- This part closes one end of a carriage and turns two rows of 4 mm balls back into it. Datum: the carriage's end face, its centreline and the plane of the balls.
- Loaded rows at ±24 mm, return bores of 4.4 mm at ±12 mm.
- Carriage face: M3 threads at ±3.5 mm in the ball plane; 2.5 mm holes, 4 mm deep, at ±7.5 mm and 3.5 mm above it.
- Inside each turn sits a separate half-round guide, 7.6 mm in diameter and 7.2 mm high, centred at ±18 mm.
- Fixed track: its face is at ±24.5 mm. Behind the balls it has a relief 1.8 mm high, out to ±27.5 mm, for whatever lifts them out.
- Room: floor 7.5 mm below the ball plane, nut flange 6.5 mm above.
- Balls pass at about 250 mm/s, in grease, unloaded.
- 4,000 a year.

Balls must leave a loaded groove, turn through half a circle and enter a bore without a step. That calls for a curved channel, but no rigid core could be drawn out of a closed half-circle. So the cap forms only the outer side of the channel, open towards the carriage, and the separate guide forms the inner side. PA6-GF30 is stiff enough to hold it.

Each channel is 4.4 mm wide at a 6 mm radius, with a 2.3 mm wall at the far end of the turn. Beside it is a seat for the guide.

A lip carries the outer wall of the turn into the track's relief, under the balls. It is 1.4 mm high and reaches ±27.1 mm, so it clears the relief by 0.2 mm above and below and 0.4 mm at the tip.

The cap is 12 mm high, 1.5 mm off the floor and 0.5 mm under the nut flange. A 3 mm plate joins the two turns and takes the M3 screws. Two 2.4 mm pegs locate it. The sides lean 4 degrees, so that the mould can shut on them.

The model, in CadQuery:

```python
"""Return cap. x = 0 is the carriage's end face, y = 0 its centreline; z = 0 lies 14.5 mm below the plane of the balls."""

import math

import cadquery as cq

CLEAR = {3: 3.4, 4: 4.5, 5: 5.5}
INNER_Y = 24.5
RACE_Y = 24
RACE_Z = 14.5
TURN_R = 6
RETURN_D = 4.4
TURN_Y = RACE_Y - TURN_R
LIP_Y = 27.1
LIP_H = 1.4
LIP_L = 8.5
CAP_H, CAP_T, CAP_R, GUIDE_R, GUIDE_H = 12, 3, 10.5, 3.8, 7.2
CAP_LEAN, GATE_R, GATE_ROOM = 4, 2, 0.7  # the mould shuts on the cap's leaning sides; room for the vestige of a gate
CAP_HOLES = [(s * 3.5, RACE_Z) for s in (-1, 1)]
CAP_PEGS = [(s * 7.5, RACE_Z + 3.5) for s in (-1, 1)]
CAP_PEG_D = 2.5
BODY_Y = INNER_Y - 1


def ball_turns():
    """The room in a return cap: two turns and the seats of their guides."""
    r = RETURN_D / 2
    turn = (
        cq.Workplane("XZ")
        .moveTo(0, -r - 0.15)
        .lineTo(TURN_R, -r)
        .threePointArc((TURN_R + r, 0), (TURN_R, r))
        .lineTo(0, r + 0.15)
        .close()
        .revolve(360, (0, 0), (0, 1))
    )
    seat = cq.Workplane("XY").circle(GUIDE_R + 0.05).extrude(GUIDE_H / 2 + 0.1, both=True)
    # pockets take the guide's gate, either way up
    gate = cq.Workplane("XY").circle(GATE_R).extrude(GUIDE_H / 2 + GATE_ROOM, both=True)
    turn = turn.union(seat).union(gate)
    return turn.translate((0, TURN_Y, RACE_Z)).union(turn.translate((0, -TURN_Y, RACE_Z)))


def cap_outline():
    length = CAP_R + 1
    end_y = BODY_Y - length * math.tan(math.radians(CAP_LEAN))
    sides = (
        cq.Workplane("XY", origin=(0, 0, RACE_Z))
        .polyline([(0, -BODY_Y), (length, -end_y), (length, end_y), (0, BODY_Y)])
        .close()
        .extrude(CAP_H, both=True)
    )
    return (
        cq.Workplane("YZ", origin=(0, 0, RACE_Z))
        .rect(2 * BODY_Y, CAP_H)
        .extrude(length, taper=1)
        .intersect(sides)
    )


cap = (
    cq.Workplane("XY", origin=(0, 0, RACE_Z))
    .rect(2 * CAP_T, 2 * BODY_Y)
    .extrude(CAP_H / 2, both=True)
    .pushPoints([(0, -TURN_Y), (0, TURN_Y)])
    .circle(CAP_R)
    .extrude(CAP_H / 2, both=True)
    .intersect(cap_outline())
)

# the lips start under the balls and carry the turn's outer wall on to its tangent
lips = (
    cq.Workplane("YZ", origin=(0, 0, RACE_Z))
    .pushPoints([(s * (LIP_Y + TURN_Y) / 2, 0) for s in (-1, 1)])
    .rect(LIP_Y - TURN_Y, LIP_H)
    .extrude(LIP_L, taper=0.6)
)
cap = cap.union(lips).cut(ball_turns())

pegs = cq.Workplane("YZ").pushPoints(CAP_PEGS).circle(CAP_PEG_D / 2 - 0.05).extrude(-3)
holes = cq.Workplane("YZ").pushPoints(CAP_HOLES).circle(CLEAR[3] / 2).extrude(CAP_T)

result = cap.union(pegs).cut(holes)
```
